A powder hopper hangs beside an upright post, and this part is the arm between them. The datum is the post's axis. Inside the post runs a slider with a flat, 11 mm from the axis and 36 mm high, to which the arm is joined for good; it leaves through a slot 14 mm wide, and the post is 42 mm across. The hopper's barrel is 241 mm across, with its axis 192.5 mm away. Two lugs on the barrel meet the arm in a plane 18 mm short of that axis, each with an M6 screw 127.5 mm to the side at mid-height. Full, the hopper weighs up to 200 N. The arm slides up and down by 20 mm and is washed. Eighty a year are needed.

The arm must pass a narrow slot, then reach round a wide barrel. I mill it in one piece from 36 mm high stainless 304, so no joint lies in the curved part.

A half ring with a 242 mm bore leaves 0.5 mm round the barrel, and its wall is 15.5 mm. It stops at the lugs' plane, where two M6 holes 16 mm deep take the screws. The open side lets the hopper come away.

The tongue is 13.8 mm thick, which gives 0.1 mm a side in the slot, so the slot also keeps the hopper from swinging. At the slider the load bends it with 200 N × 181.5 mm = 36 N m. That is 12 MPa in the full tongue, and 21 MPa in the two welds that hold it, each 4 mm deep and 36 mm high, which is still little for 304. Its end has 4 mm bevels, so that the welds can be dressed flush and still pass the slot. Radii of 40 mm lead from tongue to ring and are easy to wipe.

CAD program (CadQuery, mm):

```python
"""Hopper fork."""

import cadquery as cq

HOPPER_REACH = 192.5
HOPPER_R = 120.5
FORK_H = 36
FORK_T = 16
FORK_END = 18
SLIDER_FLAT = 11
POST_SLOT = 14
FORK_BEVEL = 4
LUG_Y = HOPPER_R + 7
FORK_SCREWS = [(-LUG_Y, 0), (LUG_Y, 0)]

end, half = HOPPER_REACH - FORK_END, POST_SLOT / 2 - 0.1
tongue = [(SLIDER_FLAT, half - FORK_BEVEL), (SLIDER_FLAT + FORK_BEVEL, half), (70, half)]  # bevelled for welds that are dressed flush

fork = (
    cq.Workplane("XY")
    .moveTo(HOPPER_REACH, 0)
    .circle(HOPPER_R + FORK_T)
    .extrude(FORK_H)
    .union(
        cq.Workplane("XY")
        .polyline(tongue + [(x, -y) for x, y in tongue[::-1]])
        .close()
        .extrude(FORK_H)
    )
)

# Fillets the sharp inside corners.
fork = (
    fork.edges("|Z")
    .edges(cq.selectors.BoxSelector((50, -10, 0), (60, 10, FORK_H)))
    .fillet(40)
)

hopper = cq.Workplane("XY").moveTo(HOPPER_REACH, 0).circle(HOPPER_R + 0.5).extrude(FORK_H)
front = cq.Workplane("XY", origin=(end, 0, 0)).box(
    400 - end, 400, FORK_H, centered=(False, True, False)
)
screws = (
    cq.Workplane("YZ", origin=(end, 0, FORK_H / 2))
    .pushPoints(FORK_SCREWS)
    .circle(6 / 2)
    .extrude(-16)
)

result = fork.cut(hopper).cut(front).cut(screws)
```
